Keep a cymbal off its steel post, and keep the nut above from pinching it. That's this piece's whole job.

Datum is the top of a 24 mm steel washer at the post's foot. An M8 thread stands 30 mm above it. Going up come your piece, a felt ring 40 mm across and 12 mm thick, and the cymbal, 0.7 mm thick with a 12 mm hole. The felt's bore will be cut to suit you. On top go a 16 × 1 mm plastic washer and a hand-tightened nut that needs 6 mm of thread; both must bear on your piece and not on the cymbal.

The cymbal rocks over the felt's edge and must reach at least 12° before it meets the top washer. It is struck with about 20 N. 10,000 a year.

A cymbal's edge will rub here for years, so the sleeve is PA6, which is tough and slides well. It is one injection moulding: a tube with a flange at its foot.

The height does two jobs. The thread allows 23 mm at most, and I use 22.5 mm. With a 2 mm flange, 12 mm of felt and the cymbal, that leaves 7.8 mm of air under the top washer. Rocking over the felt's edge, the cymbal meets it at atan(7.8 / 28) = 15.6°. The nut tightens on the sleeve, so the air stays.

The tube is 10.9 mm outside at the foot, 1.1 mm less than the cymbal's hole. The bore starts at 8.5 mm and is still 8.1 mm at the top, so it passes the thread. Both taper by 0.5° for the mould, which keeps the wall at 1.2 mm. The flange is 40 mm across and backs the whole felt.

The model, in FreeCAD:

```python
"""Cymbal sleeve."""

import math

import FreeCAD as App
import Part
from FreeCAD import Vector

DRAFT = 0.5
SPOOL_D, SPOOL_BORE, SPOOL_H, SPOOL_FLANGE_T = 10.9, 8.5, 22.5, 2
FELT_D = 40

inset = SPOOL_H * math.tan(math.radians(DRAFT))

flange = Part.makeCylinder(FELT_D / 2, SPOOL_FLANGE_T)
spool = Part.makeCone(SPOOL_D / 2, SPOOL_D / 2 - inset, SPOOL_H)
bore = Part.makeCone(SPOOL_BORE / 2, SPOOL_BORE / 2 - inset, SPOOL_H)

result = flange.fuse(spool).cut(bore).removeSplitter()
Part.show(result)
```
